Users of a laboratory centrifuge must see whether the rotor has stopped before they free the lid by hand after a power cut. This part closes the viewing hole in the lid.

- The lid's outer skin is ABS, 2.6 mm thick and flat round the hole. The hole is 24 mm across, above the rotor's axis.
- A second hole, also 24 mm across, lies in line 46 mm below the skin. The view through both should stay as wide as possible.
- The part must centre itself in the skin's hole.
- Liquid spilled on the lid must not run in, and the top must wipe clean. It is wiped with 70% ethanol.
- It may be knocked by bottles and hands.
- 1,500 are needed a year.

The part is a window, a seal and a plug in one. Polycarbonate is clear and takes knocks that would crack a brittle plastic such as acrylic.

A disc of 36 mm covers the 24 mm hole with 6 mm to spare all round. That ring is the bonding face, and it keeps spills out. The disc is only 1.5 mm thick and its upper edge is rounded, so a cloth slides over it.

A thin ring underneath centres the disc. It is 23.8 mm across at its root, which leaves 0.1 mm at each side, and 3 mm deep, so it reaches through the skin. A solid plug would centre as well, but such a thick lump would sink as it cools and distort the view. The ring's wall is 1.2 mm at most, and the view stays 20.6 mm wide.

Both faces of the ring have about 1 degree of draft, so a plain two-part tool releases it.

The part in CadQuery (millimetres):

```python
"""Sight glass."""

import cadquery as cq

SIGHT_D = 24

r = SIGHT_D / 2

# The section (r, z)
section = (
    cq.Sketch()
    .polygon(
        [
            (0, 0),
            (r - 1.3, 0),
            (r - 1.25, -3),
            (r - 0.15, -3),
            (r - 0.1, 0),
            (18, 0),
            (17.8, 1.5),
            (0, 1.5),
            (0, 0),
        ]
    )
    .vertices(cq.NearestToPointSelector((r - 1.3, 0, 0)))
    .fillet(0.4)
    .reset()
    .vertices(cq.NearestToPointSelector((17.8, 1.5, 0)))
    .fillet(1)
    .reset()
)

result = cq.Workplane("XZ").placeSketch(section).revolve(360, (0, 0, 0), (0, 1, 0))
```
